At the top of each leaning strut of a patrol robot, something must join the strut to the deck plate. Measure from the joint's centre on the deck plate's underside.

- The deck plate is aluminium, 4.76 mm thick, with 9 mm holes at y = ±23.
- M8 × 16 screws come from above, each with a 1.6 mm washer. No spanner can reach from below once the strut's plastic trim is on.
- The strut is a 25.4 mm square steel tube that leans 30° from upright in the x direction.
- One strut in four brings up a lead, in a grommet made for a 16 mm hole.
- Hands can reach the joint from below.
- It carries a quarter of the upper body and of a 200 N push at the head.

Yearly need: 800. Rain reaches it.

With screws from above and no access below, the flange itself must hold the thread. An M8 × 16 screw less 4.76 mm of deck and 1.6 mm of washer leaves 9.6 mm. Plate of 9.53 mm uses all of it, gives more than one diameter of thread, and lets the screw end practically flush.

The tube, cut at 30°, covers 25.4 / cos 30° = 29.3 mm along x. A width of 40 mm leaves 5 mm on each side for the weld. Along y, 78 mm gives the threads at ±23 enough edge. Round ends leave no sharp corners for a hand to meet.

S235 suits the weld to the steel tube. Outline and 16 mm lead way are laser-cut, the two threads are tapped, and the piece is tumbled, then coated together with the welded strut.

The part in FreeCAD (millimetres):

```python
"""Strut top flange. z = 0 is its underside, where the tube is welded; the deck plate's underside, the brief's datum, is at z = 9.53."""

import FreeCAD as App
import Part
from FreeCAD import Vector

HEAVY = 9.53
SIDES = (1, -1)
STRUT_SCREW_Y = 23
CABLE_WAY = 16
TOP_FLANGE = (78, 40)


def holes(spots, diameter, depth=40):
    """Holes square to the XY plane: that deep to both sides of it."""
    return [Part.makeCylinder(diameter / 2, 2 * depth, Vector(x, y, -depth)) for x, y in spots]


size = TOP_FLANGE
hole = 8
thickness = HEAVY

length, width = size
r = width / 2
y = length / 2 - r

outline = Part.Wire([
    Part.LineSegment(Vector(r, -y, 0), Vector(r, y, 0)).toShape(),
    Part.Arc(Vector(r, y, 0), Vector(0, y + r, 0), Vector(-r, y, 0)).toShape(),
    Part.LineSegment(Vector(-r, y, 0), Vector(-r, -y, 0)).toShape(),
    Part.Arc(Vector(-r, -y, 0), Vector(0, -y - r, 0), Vector(r, -y, 0)).toShape(),
])
flange = Part.Face(outline).extrude(Vector(0, 0, thickness))
flange = flange.cut(holes([(0, 0)], CABLE_WAY))
flange = flange.cut(holes([(0, s * STRUT_SCREW_Y) for s in SIDES], hole))

result = flange
Part.show(result)
```
